Design the pivot on which one jaw of a hand bolt cutter rocks. From the outer face of the front plate inward, the stack is:

- front plate, 0 to 4.76 mm, bore 10.0 mm, chamfered 0.25 mm at both ends
- jaw, 8.2 mm thick in a gap of 8.3 mm, bore 10.0 mm
- rear plate, 13.06 to 17.82 mm, tapped M10 × 1
- a thin M10 × 1 locknut, 5 mm high, against the rear plate

The fitter must be able to draw the plates in until the jaw is snug but still free, and then lock that setting. Play in the jaw's bore should stay under 0.1 mm. The jaw pulls sideways with 23 kN in an ordinary cut and 45 kN in the worst, shared between the two plates, while it rocks through 12.4°. The pivot is greased and works outdoors. The yearly need is 60,000.

The bolt works in double shear, 22.5 kN a side at worst. At the front plate the full 9.96 mm shank carries it at 290 MPa. At the rear plate only the thread's core does, about 60 mm², at 370 MPa. That calls for class 10.9, so it is 23MnB4, cold headed, thread rolled, hardened, then ground to leave 0.04 mm of play.

The plain shank is 12.06 mm long and ends 1 mm short of the rear plate. If it reached the plate, it would jam there before the jaw was snug. The price is one pitch of thread inside the jaw's bore.

With the setting found, the locknut jams against the rear plate, so the rocking jaw can't unscrew the bolt. A length of 25 mm leaves about 2 mm beyond the nut. The hexagon is 13 mm across flats and 4 mm high, with a 0.2 mm fillet under it.

CAD program (OpenSCAD, mm):

```openscad
// Strap bolt. Its head bears on the front plate's outer face at z = 0, and the shank runs inward along -z.

$fn = 96;

STRAP_BORE = 10;
PLAY = 0.04;
JAW_T = 8.2;
STRAP_T = 4.76;  // 3/16 inch strip
STRAP_GAP = 0.05;
STRAP_Z = JAW_T / 2 + STRAP_GAP + STRAP_T;
STRAP_AF = 13;
M10 = [10, 1];
HEAD_H = 4;
HEAD_FILLET = 0.2;
SEAT_CHAMFER = 0.3;
STRAP_BOLT_L = 25;
STRAP_SEAT_L = 2 * STRAP_Z - STRAP_T - M10[1];

eps = 0.01;

// A hexagon on z = 0, with its corners chamfered on top.
module hexagon(flats, height) {
    corner = flats / sqrt(3) + 0.01;
    drop = (corner - flats / 2 + 0.2) * tan(30);
    intersection() {
        translate([0, 0, -eps])
            cylinder(d = 2 * flats / sqrt(3), h = height + 2 * eps, $fn = 6);
        rotate_extrude()
            polygon([[0, 0], [corner, 0], [corner, height - drop], [flats / 2 - 0.2, height], [0, height]]);
    }
}

// The plain shank, with a fillet under the head.
module seat() {
    r = (STRAP_BORE - PLAY) / 2;
    rotate_extrude()
        polygon(concat(
            [[0, eps], [r + HEAD_FILLET, eps]],
            [for (a = [0 : 8])
                [r + HEAD_FILLET + HEAD_FILLET * cos(90 + a * 90 / 8),
                 -HEAD_FILLET + HEAD_FILLET * sin(90 + a * 90 / 8)]],
            [[r, -STRAP_SEAT_L + SEAT_CHAMFER],
             [r - SEAT_CHAMFER, -STRAP_SEAT_L],
             [r - SEAT_CHAMFER, -STRAP_SEAT_L - eps],
             [0, -STRAP_SEAT_L - eps]]
        ));
}

module thread() {
    r = M10[0] / 2;
    chamfer = M10[0] / 10;
    rotate_extrude()
        polygon([
            [0, -STRAP_SEAT_L],
            [0, -STRAP_BOLT_L],
            [r - chamfer, -STRAP_BOLT_L],
            [r, -STRAP_BOLT_L + chamfer],
            [r, -STRAP_SEAT_L]
        ]);
}

module bolt() {
    union() {
        seat();
        thread();
        hexagon(STRAP_AF, HEAD_H);
    }
}

bolt();
```
